This pulley drives the hollow reducer of a robot joint from a 3,000 rpm motor with a 25-tooth pulley, through a 9 mm wide round-tooth belt of 5 mm pitch; the reducer's input is to run at no more than 1,950 rpm and takes up to 1.1 N m. The end face of that input is the datum: it is 34 mm across, stands 6 mm out of its housing, and has a 21 mm bore and six M3 threads on 27.5 mm. The belt's middle runs 19.5 mm above it and is put on from above. A fixed cable tube, 18.9 mm across, passes through the centre and has a head 44 mm across from 18.5 to 25.5 mm, under a plate at 25.5 mm. 200 are needed a year.

The speed limit asks for at least 3,000 / 1,950 x 25 = 38.5 teeth, so I take 39.

The belt runs well above the reducer, so the toothed rim stands on a hub 48 mm across. A recess in the hub's foot, 34.03 mm wide and 3 mm deep, centres it on the input. Six M3 screws clamp a 4 mm web and are reached from above through a 34 mm bore. The top is opened to 46 mm, so the tube's head lies inside the pulley with 1 mm free around and below it. The rim ends 1 mm under the plate.

There is a flange only below the teeth, because the belt has to slide on from above.

The part is turned from 7075 and its grooves are milled. Hard anodising protects the teeth from wear, and the centring bore is masked to keep its size.

The part in FreeCAD (millimetres):

```python
"""Joint pulley. Its hub lifts the belt over the swing motor; the tube's head lies in its top.
z = 0 is the underside of the flange; the end face of the reducer's input, the brief's datum, lies at z = -13.5."""

import FreeCAD as App
import Part
from FreeCAD import Vector
from math import acos, cos, degrees, pi, radians, sin

LEAD_IN = 0.5
BRACKET_SHEET = 3
TUBE_HEAD = 44
TUBE_HEAD_H = 7
LINK_GAP = 3
SLIP = 0.03  # play of a pulley on its shaft or pilot; the bores are masked from the coat
BELT_PITCH = 5
BELT_LAND = 0.57
BELT_TOOTH = 2.06
TOOTH_R = 1.49
GROOVE_R = 1.56
GROOVE_TIP = 0.48
RING_H, RING_FLANGE, RING_MID, RING_SEAT, RING_SINK = 11, 1, 6, 8, 4  # the arm's own pulleys, flanged on one side
FLAT_MOTOR_Z = 58
M3_CLEARANCE = 3.4
Z = Vector(0, 0, 1)


def pitch_radius(teeth):
    return teeth * BELT_PITCH / (2 * pi)


def polar(r, angle, z=0):
    return Vector(r * cos(radians(angle)), r * sin(radians(angle)), z)


SIX = range(0, 360, 60)
SIZE_20_OUT_Z = 19
SIZE_20_IN_Z = -31.5
SIZE_20_IN_D = 34
SIZE_20_IN_PCD = 27.5
SIZE_20_BORE = 21
LINK3_BELT_DRIVEN = 39
HAT3 = SIZE_20_OUT_Z - LINK_GAP
LINK3_BELT_Z = FLAT_MOTOR_Z + BRACKET_SHEET + RING_MID


def disc(d, z):
    return Part.makeCylinder(d / 2, max(z) - min(z), Vector(0, 0, min(z)))


def bore(d, mouth, end):
    """An upright seat with a lead-in at its mouth."""
    lead_in = Part.makeCone(d / 2 + LEAD_IN, d / 2, LEAD_IN, Vector(0, 0, mouth))
    return disc(d, (mouth, end)).fuse(lead_in)


def groove_centre(count):
    return pitch_radius(count) - BELT_LAND - BELT_TOOTH + TOOTH_R


def teeth(count, z, groove=GROOVE_R):
    """The toothed rim of a pulley, with a groove on +x."""
    tip = pitch_radius(count) - BELT_LAND
    centre = groove_centre(count)
    pitch = 360 / count

    # The rounding at the groove's mouth touches the tip circle and the groove
    round_r = tip - GROOVE_TIP
    reach = groove + GROOVE_TIP
    angle = degrees(acos((centre**2 + round_r**2 - reach**2) / (2 * centre * round_r)))
    round_centre = polar(round_r, angle)
    outward = polar(1, angle)
    inward = (Vector(centre, 0, 0) - round_centre).normalize()
    middle = (outward + inward).normalize()

    land_end = polar(tip, angle)
    round_mid = round_centre + middle * GROOVE_TIP
    groove_end = round_centre + inward * GROOVE_TIP

    def mirrored(p):
        return Vector(p.x, -p.y, 0)

    arcs = [
        (mirrored(land_end), mirrored(round_mid), mirrored(groove_end)),
        (mirrored(groove_end), Vector(centre - groove, 0, 0), groove_end),
        (groove_end, round_mid, land_end),
        (land_end, polar(tip, pitch / 2), polar(tip, pitch - angle)),
    ]
    edges = []
    for i in range(count):
        turn = App.Rotation(Z, i * pitch)
        for arc in arcs:
            edges.append(Part.Arc(*[turn.multVec(p) for p in arc]).toShape())
    rim = Part.Face(Part.Wire(edges))
    rim.translate(Vector(0, 0, min(z)))
    return rim.extrude(Vector(0, 0, max(z) - min(z)))


def ring_pulley(count):
    """Flanged on its face at z = 0; the two pulleys of a belt are flanged on opposite sides"""
    flange = disc(round(2 * pitch_radius(count)) + 2, (0, RING_FLANGE))
    return flange.fuse(teeth(count, (RING_FLANGE, RING_H)))


seat = HAT3 - SIZE_20_IN_Z - (LINK3_BELT_Z - RING_MID)
bottom = seat + RING_SEAT - RING_H
floor = seat + RING_SEAT - RING_SINK

pulley = ring_pulley(LINK3_BELT_DRIVEN)
pulley = pulley.fuse(disc(TUBE_HEAD + 4, (bottom, 0))).removeSplitter()
pulley = pulley.cut(disc(SIZE_20_BORE, (bottom, RING_H)))
pulley = pulley.cut(bore(SIZE_20_IN_D + SLIP, bottom, seat))
pulley = pulley.cut(disc(SIZE_20_IN_PCD + 6.5, (floor, RING_H)))
pulley = pulley.cut(disc(TUBE_HEAD + 2, (RING_H - TUBE_HEAD_H, RING_H)))
for a in SIX:
    pulley = pulley.cut(Part.makeCylinder(M3_CLEARANCE / 2, floor - seat, polar(SIZE_20_IN_PCD / 2, a, seat)))

result = pulley.removeSplitter()
Part.show(result)
```
